In a robot's link joints a lip seal needs something smooth to run on. The joint swings slowly to and fro on a 40 mm pin, in carton dust, for two shifts a day.

The piece stands on the pin between a bearing cone and the face of a lug, 11 mm apart, and passes on the screw's clamp load of 45 kN. The seal is 50 x 68 x 7. Its lip touches between 5 and 6 mm from the cone. The seal is already in place when the piece is pushed in, bearing end first, so the lip must not be cut or turned over. Five joints per robot have it: 1500 a year.

Dust under a lip wears a groove into soft steel, so the sleeve is C45, turned from tube, hardened, and ground where the seal runs. If it wears, it can be replaced and the pin stays.

The outside is 49.98 mm for the 50 mm seal, the bore 40.1 mm for the pin. The end that goes in first has a cone, 2 mm deep over 3.5 mm of length, which opens the lip gently. The lip then rests at 5 to 6 mm, past the cone and on the full diameter.

At the coned end about 334 mm² are left to carry the clamp load: 45 kN gives 135 MPa. Both ends are ground, because a face out of square would tilt the bearing cone.

CAD program (OpenSCAD, mm):

```openscad
// Seal sleeve.

$fn = 192;

LEAD_IN = 0.5;
SEAL_LEAD = [2, 3.5];
EYE_RIB_HALF = 3;
PIN_D = 40;
LAND_D = 50;
EYE_BEARING_T = 19;
LUG_FACE = 33;
SLIP = 0.02;

LAND_R = (LAND_D - SLIP) / 2;
CONE_BACK = EYE_RIB_HALF + EYE_BEARING_T;

// A sleeve that a lip runs on; leads are rise and length of its lower and its upper edge.
module seal_land(outer, inner, length, leads) {
    r = outer / 2;
    hole = inner / 2;
    rise = leads[0][0];
    long = leads[0][1];
    top_rise = leads[1][0];
    top_long = leads[1][1];

    rotate_extrude()
        polygon([
            [hole + LEAD_IN, 0],
            [r - rise, 0],
            [r, long],
            [r, length - top_long],
            [r - top_rise, length],
            [hole + LEAD_IN, length],
            [hole, length - LEAD_IN],
            [hole, LEAD_IN]
        ]);
}

ONE_LEAD = [SEAL_LEAD, [LEAD_IN, LEAD_IN]];

seal_land(2 * LAND_R, PIN_D + 0.1, LUG_FACE - CONE_BACK, ONE_LEAD);
```
